The half of a toy's right arm that faces the body is still open. It closes the hollow arm and receives the drive. Datum: where the shoulder rod's axis crosses the seam plane; the rod leans 9° from square to that plane.

- Outer half: its folded rim leaves a groove 0.3 mm wide and 1.0 mm deep, all round the common outline. The outline is 122 mm long and at most 42 mm across.
- Drive hub, on the rod: an 8.0 mm neck enters the arm. Its 14 mm flange bears on the arm from the body's side, 7.0 mm inward from the datum along the rod.
- Wave washer, 8.2 × 14 mm, inside the arm: presses it on that flange with 25 N.
- The body's side is 7.7 mm inward at its widest.

The arm swings 12° each way with the hub. If a child holds or raises it, it should slip at about 50 N·mm. Volume: 50,000 a year.

Friction drives this arm, so the shoulder must be flat and square to the rod. The half is drawn from 0.3 mm DC01, pierced and lacquered, and everything that would reach further inward than 7.0 mm along the rod is pressed to one flat. That flat seats the hub's flange and the washer, and keeps the upper arm 0.7 mm clear of the body through the whole swing.

The wall is gripped on both faces. With friction taken as 0.18 and a mean radius of 5.5 mm, it slips at 2 × 25 × 0.18 × 5.5 = 50 N·mm. Paint and wear will shift this, so it needs a test.

The hole is 8.15 mm, which lets the arm turn on the neck without shake. Round the outline a flat flange stands out 0.85 mm. It fits the outer half's groove with 0.15 mm to spare, so the folded rim closes on it fully.

The part in CadQuery (millimetres):

```python
"""Right arm inner."""

import math
import cadquery as cq

TIN = 0.3
PIN_PLAY = 0.15
ARM = [  # in the seam: y and height of the front edge and of the rear edge; then the depths of the outer and the inner half
    (-2, 21.5, 0, 21.5, 1, 0.5), (-5.5, 21, 3.5, 21, 3.5, 2.5), (-10.5, 18.5, 8.5, 18.5, 7.5, 5), (-15, 13.5, 13, 13.5, 12, 7.5),
    (-18.5, 4, 18, 3, 16.5, 9.5), (-19, -6, 22, -7, 19.5, 11), (-15.5, -15.5, 26, -17, 20, 12), (-9.5, -24.5, 30, -25.5, 20, 12),
    (-3.5, -32, 33, -33, 19, 12.5), (0, -39, 34.5, -41, 18, 13.5), (-0.5, -48.5, 32.5, -53, 17.5, 14.5), (-1.5, -57, 29.5, -64, 16, 15),
    (-3, -64, 25, -72.5, 14, 14.5), (-4, -67, 21, -78, 12.5, 14), (-8, -71.5, 19, -82.5, 15, 15.5), (-13, -80.5, 18, -89, 16.5, 16),
    (-16, -88.5, 15, -95, 16.5, 15), (-14.5, -94, 11.5, -99, 12.5, 12), (-9.5, -97.5, 6.5, -100.5, 7, 6.5), (-4.5, -99.5, 1.5, -100.8, 2.5, 2.5),
    (-2.5, -100.3, -1, -100.6, 0.6, 0.5)]
FINGERS = [[(-6.5, -83, 2.4, -0.5), (-11.5, -97, 2.4, -0.8)], [(1.5, -86, 2.4, -0.5), (-3, -101, 2.4, -0.8)], [(9, -89, 2.4, -0.5), (5.5, -102, 2.4, -0.8)]]
ELBOW_CREASE = [(0, -40, 5, -1.2), (5, -40.5, 5, -1.2), (13, -41, 4.5, -0.2)]
ARM_X, ARM_TILT, ARM_FULL = 54.5, 9, (2.4, 3)
ARM_SEAT_IN = 47.5  # flat square to the shoulder rod
FLANGE = 0.85
HUB_NECK = 8


def polar(length, angle, start=(0, 0)):
    return start[0] + length * math.cos(math.radians(angle)), start[1] + length * math.sin(math.radians(angle))


ROD = cq.Plane((0, 0, 0), (0, 1, 0), (1, 0, -math.tan(math.radians(ARM_TILT))))  # in an arm: square to the shoulder rod


def eased(rows, count):
    """Rows at even steps, on curves that pass through the given ones and never overshoot them."""
    steps = [math.dist(a, b) for a, b in zip(rows, rows[1:])]
    rates = [[(v - u) / h for u, v in zip(a, b)] for a, b, h in zip(rows, rows[1:], steps)]
    slopes = [rates[0], *([2 * p * q / (p + q) if p * q > 0 else 0 for p, q in zip(a, b)] for a, b in zip(rates, rates[1:])), rates[-1]]
    run, out = [0], []
    for h in steps:
        run.append(run[-1] + h)
    for i in range(count):
        s = run[-1] * i / (count - 1)
        k = min(sum(r <= s for r in run), len(steps)) - 1
        t, h = (s - run[k]) / steps[k], steps[k]
        out.append([(1 + 2 * t) * (1 - t) ** 2 * a + t * (1 - t) ** 2 * h * p + t * t * (3 - 2 * t) * b + t * t * (t - 1) * h * q
                    for a, b, p, q in zip(rows[k], rows[k + 1], slopes[k], slopes[k + 1])])
    return out


def arch(half, high, full, count):
    """Points at even steps from (half, 0) over the crown toward (-half, 0). full: 2 an ellipse, 4 nearly square."""
    ways = [polar(1, k) for k in range(181)]
    fine = [(half * c * r, high * s * r) for c, s in ways for r in [(abs(c) ** full + abs(s) ** full) ** (-1 / full)]]
    return eased(fine, count + 1)[:-1]


def normal(rings, i, j):
    ring, before, after = rings[i], rings[max(i - 1, 0)], rings[min(i + 1, len(rings) - 1)]
    a = [q - p for p, q in zip(ring[j - 1], ring[(j + 1) % len(ring)])]
    b = [q - p for p, q in zip(before[j], after[j])]
    square = [a[k - 2] * b[k - 1] - a[k - 1] * b[k - 2] for k in range(3)]
    return [v / math.hypot(*square) for v in square]


def pushed(rings, by):
    """The skin moved outward: by a distance, or by a relief that is a function of the point."""
    return [[[p + n * far for far in [by(*point) if callable(by) else by] for p, n in zip(point, normal(rings, i, j))]
             for j, point in enumerate(ring)] for i, ring in enumerate(rings)]


def closed_spline(points):
    edge = cq.Edge.makeSpline(points, periodic=True, parameters=list(range(len(points) + 1)))
    return cq.Wire.assembleEdges([edge])


def lofted(rings, start):
    """The solid in a skin, closed by flat ends. start: the point of each ring at which the loft closes."""
    rings = [[cq.Vector(*p) for p in ring[start:] + ring[:start]] for ring in rings]
    for end in (0, -1):
        ring = rings[end]
        middle = sum(ring, cq.Vector()) * (1 / len(ring))
        square = sum(((a - middle).cross(b - middle) for a, b in zip(ring, ring[1:] + ring[:1])), cq.Vector()).normalized()
        rings[end] = [p - square * (p - middle).dot(square) for p in ring]
    return cq.Solid.makeLoft([closed_spline(ring) for ring in rings])


def nearest(line, u, v):
    """How far (u, v) is from a line of points, and the line's other values there."""
    best = (math.inf, ())
    for a, b in zip(line, line[1:] or line):
        du, dv = b[0] - a[0], b[1] - a[1]
        t = min(max(((u - a[0]) * du + (v - a[1]) * dv) / (du * du + dv * dv or 1), 0), 1)
        if (far := math.hypot(u - a[0] - t * du, v - a[1] - t * dv)) < best[0]:
            best = (far, [p + t * (q - p) for p, q in zip(a[2:], b[2:])])
    return best


def stroke(line, u, v):
    """The relief at (u, v) of a soft ridge or furrow along a line of (u, v, radius, relief)."""
    far, (radius, relief) = nearest(line, u, v)
    return relief * max(1 - (far / radius) ** 2, 0) ** 2


def ramp(t):
    t = min(max(t, 0), 1)
    return t * t * (3 - 2 * t)


def arm_rings():
    rings = []
    for y0, z0, y1, z1, outer, inner in eased(ARM, 64):
        half = math.hypot(y1 - y0, z1 - z0) / 2
        section = arch(half, outer, ARM_FULL[0], 32) + [(-u, -x) for u, x in arch(half, inner, ARM_FULL[1], 32)]
        rings.append([(x, (y0 + y1 + (y1 - y0) * u / half) / 2, (z0 + z1 + (z1 - z0) * u / half) / 2) for u, x in section])
    return pushed(rings, lambda x, y, z: sum(stroke(line, y, z) for line in (*FINGERS, ELBOW_CREASE)) * ramp(abs(x) / 4))


def arm_outline(x, grow):
    rings = arm_rings()
    rim = [ring[0][1:] for ring in rings] + [ring[len(ring) // 2][1:] for ring in rings[::-1]]
    ways = [(cq.Vector(*after) - cq.Vector(*before)).normalized() for before, after in zip(rim[-1:] + rim, rim[1:] + rim[:1])]
    return closed_spline([cq.Vector(x, y - grow * way.y, z + grow * way.x) for (y, z), way in zip(rim, ways)])


def arm_layer(steps):
    """A slab in the seam; at each step's x it is so much larger than the arm."""
    return cq.Workplane(obj=cq.Solid.makeLoft([arm_outline(*step) for step in steps], True))


def arm_form(inset):
    seat = cq.Workplane(ROD).workplane(offset=ARM_SEAT_IN - ARM_X + inset).rect(400, 400).extrude(100)
    return cq.Workplane(obj=lofted(pushed(arm_rings(), -inset), 16)).intersect(seat)


def make_left_arm_inner():
    return (
        arm_form(0)
        .intersect(cq.Workplane("YZ", origin=(-TIN / 2, 0, 0)).rect(400, 400).extrude(-100))
        .union(arm_layer([(-TIN, FLANGE), (0, FLANGE)]))
        .cut(arm_form(TIN))
        .cut(cq.Workplane(ROD).circle((HUB_NECK + PIN_PLAY) / 2).extrude(-30))
    )


result = make_left_arm_inner().mirror("YZ")
```
